- Presses a bone pin into a vee on top of a clamp block, and must swing clear by hand in an emergency.
- Datum: the axis of the clamping lever's M5 stud; heights from the block's top.
- Bone pin: 4, 5 or 6 mm, crossing 8.5 mm to one side. A 4 mm pin's axis lies 0.6 mm below the block's top.
- Heel screw: M4, 6 mm to the other side. It is set 0.6, 1.8 or 3 mm high for the three pins, so this part lies level.
- Lever: 10 mm hub, pressing with 2.8 kN.
- Block: 12 mm wide; it reaches 13 mm past the stud on the pin's side and 9 mm on the other.
- Disinfectant and gloved hands. 40 a year.

This is a small beam: pressed at the stud, carried by pin and heel screw. The pin gets 6 / 14.5 of the lever's force, about 1.2 kN. The bending at the stud is 1.16 kN × 8.5 mm = 9.9 N m. With a 5.5 mm hole in a strap 10 mm wide and 4 mm thick, that makes about 820 MPa. Soft stainless would bend, so I use 420, hardened to 46 HRC.

The outline is 22 mm long, the same as the block, and is milled from above together with the hole. A groove 0.8 mm deep is cut across the underside. Its 6.35 mm diameter fits over the largest pin and still centres the smaller ones.

The stud hole is plain and nothing else ties the jaw down, so with the lever slackened it turns aside. Upper edges are chamfered 0.4 mm for gloves.

The model, in build123d:

```python
"""Pin jaw. Hardened strap over the pin and the heel screw; the lever's 2.8 kN press the pin with 1.2. With the lever two turns back it swings a quarter turn aside, and the pin is free.
The stud's axis is at x = 0, y = 5.5, with the pin toward -y; z = 0 is the jaw's underside, 0.6 above the block's top on a 4 mm pin."""

from build123d import *

BLOCK_SIDES = (-7.5, 14.5)
BLOCK_EDGE = 0.8
PIN_OFFSET = -3
CLAMP_OFFSET = 5.5
BED_ABOVE, JAW_GAP = 0.6, 0.6  # the block's top over the pin's axis, and the jaw over that; the vee takes pins of 4 to 6 mm
JAW_WIDE, JAW_THICK, JAW_GROOVE_D, JAW_EDGE = 10, 4, 6.35, 0.4
LEVER_HOLE = 5.5
PIN_D = 4
JAW_GROOVE_DEEP = PIN_D / 2 - BED_ABOVE - JAW_GAP


def clamp_outline(wide):
    """Plan of a pin block or its jaw."""
    with BuildSketch() as outline:
        with Locations((0, sum(BLOCK_SIDES) / 2)):
            RectangleRounded(wide, BLOCK_SIDES[1] - BLOCK_SIDES[0], BLOCK_EDGE)
    return outline.sketch


with BuildPart() as part:
    extrude(clamp_outline(JAW_WIDE), amount=JAW_THICK)
    chamfer(part.edges().group_by(Axis.Z)[-1], JAW_EDGE)
    with Locations((0, CLAMP_OFFSET)):
        Hole(LEVER_HOLE / 2)
    with BuildSketch(Plane.YZ):
        with Locations((PIN_OFFSET, JAW_GROOVE_DEEP - JAW_GROOVE_D / 2)):
            Circle(JAW_GROOVE_D / 2)
    extrude(amount=JAW_WIDE, both=True, mode=Mode.SUBTRACT)

result = part.part
```
